- Function: to carry torque from a worm reducer's hollow shaft to a track sprocket's hub.
- Lengths run outward from the reducer's outer face.
- Reducer: bore 25 mm from −88.5 to 3.5 mm, with a keyway for an 8 × 7 key. It supports the shaft at about −42 mm.
- Bearing: 6205 at 54 to 69 mm, inner ring 33.6 mm outside, fixed in its housing. It must locate the shaft both ways.
- Seal: its lip runs on 35 mm, from 75.5 to 82.5 mm.
- Sprocket hub: bore 25 mm from 86 to 131 mm, with a keyway for an 8 × 7 key. It must come off outward.
- Loads: 52 N m steadily, 100 N m for seconds, reversing; 1 kN of track pull at 117.5 mm.
- 100 rpm, wet outside the seal. 80 a year.

Reversing torque through keys asks for a medium carbon steel, so the shaft is C45, turned, with milled key seats. It is zinc plated, with the fits masked.

- **Torque.** The weakest place is in the hub, where the key seat lies 8.5 mm from the axis and the end bolt's thread is 10 mm across. The 17 / 10 mm tube between them, 849 mm³, takes 100 N m at 118 MPa in shear, within C45's shear yield of about 200 MPa.
- **Bending.** The track's pull gives about 52 N m at the bearing's circlip groove, or 39 MPa on 23.9 mm.
- **Bearing.** The seat is 25.01 mm, a light press. A 31 mm step holds the inner ring on the outside without touching the outer ring, and a circlip groove holds it on the inside.
- **Seal.** A cone leads from the step to the 35 mm journal, so the seal's lip isn't cut. The journal's end at 86 mm is the stop for the hub.
- **Outer end.** The shaft stops at 130 mm, 1 mm inside the hub's end, so a cap with an M10 bolt clamps the hub and not the shaft.
- **Keys.** 50 mm long in the reducer and 32 mm in the hub.

The part in CadQuery (millimetres):

```python
"""Drive shaft."""

import math
import cadquery as cq

PITCH = {3: 0.5, 4: 0.7, 5: 0.8, 6: 1, 8: 1.25, 10: 1.5, 12: 1.75}
DRIVE_BEARING = (25, 33.6, 52, 15)  # 6205
CLIP_GROOVE = {20: 19, 25: 23.9}  # DIN 471
CLIP_SLOT = 1.3
KEY_W = 8
KEY_H = 7
KEY_SEAT = 8.5
AXLE_TAP, AXLE_DRILL, AXLE_BORE, AXLE_BORE_L, AXLE_SINK = 33, 39, 10.5, 10, 11  # M10 in the outer end, counterbored so that the bolt has a length to stretch
DRIVE_BEARING_Z = 54
DRIVE_SHOULDER = DRIVE_BEARING_Z + DRIVE_BEARING[3]
SEAL_D = 35
SHAFT_SEAT = 25.01
SHAFT_D, SHAFT_STEP, SHAFT_STEP_L, SHAFT_START, SHAFT_END = 24.98, 31, 4, -87, 130
HUB_Z = 86
KEYS = {"reducer": (-42, 50), "hub": (108, 32)}  # middle, length


def half_section(corners):
    """A turned piece's half section, from (diameter, z) corners."""
    return cq.Workplane("XZ").polyline([(d / 2, z) for d, z in corners]).close()


def drilled(d, mouth, depth, tap=0, tap_depth=0):
    """Half section corners of a blind hole on the axis, from its point to its mouth; depths are signed along z."""
    point = [(0, mouth + depth + math.copysign(0.18 * d, depth)), (d, mouth + depth)]
    return point + ([(d, mouth + tap_depth), (tap, mouth + tap_depth), (tap, mouth)] if tap else [(d, mouth)])


def axle_tap(mouth, way):
    """Half section corners of the counterbored M10 hole in the shaft's end."""
    floor = mouth + way * AXLE_BORE_L
    return [*drilled(10 - PITCH[10], mouth, way * AXLE_DRILL, 10, way * AXLE_TAP)[:-1], (10, floor), (AXLE_BORE, floor), (AXLE_BORE, mouth + way * (AXLE_SINK - AXLE_BORE) / 2), (AXLE_SINK, mouth)]


groove, step = DRIVE_BEARING_Z - CLIP_SLOT, DRIVE_SHOULDER + SHAFT_STEP_L
shaft = half_section([(0, SHAFT_START), (SHAFT_D - 2, SHAFT_START), (SHAFT_D, SHAFT_START + 1), (SHAFT_D, groove), (CLIP_GROOVE[25], groove), (CLIP_GROOVE[25], DRIVE_BEARING_Z),
                      (SHAFT_SEAT, DRIVE_BEARING_Z), (SHAFT_SEAT, DRIVE_SHOULDER), (SHAFT_STEP, DRIVE_SHOULDER), (SHAFT_STEP, step - 2), (SEAL_D, step + 2), (SEAL_D, HUB_Z), (SHAFT_D, HUB_Z),
                      (SHAFT_D, SHAFT_END - 1), (SHAFT_D - 2, SHAFT_END), *axle_tap(SHAFT_END, -1)[::-1]]).revolve(360, (0, 0, 0), (0, 1, 0))
for middle, length in KEYS.values():
    shaft = shaft.cut(cq.Workplane("YZ").workplane(offset=KEY_SEAT).center(0, middle).slot2D(length, KEY_W, 90).extrude(KEY_H))

result = shaft
```
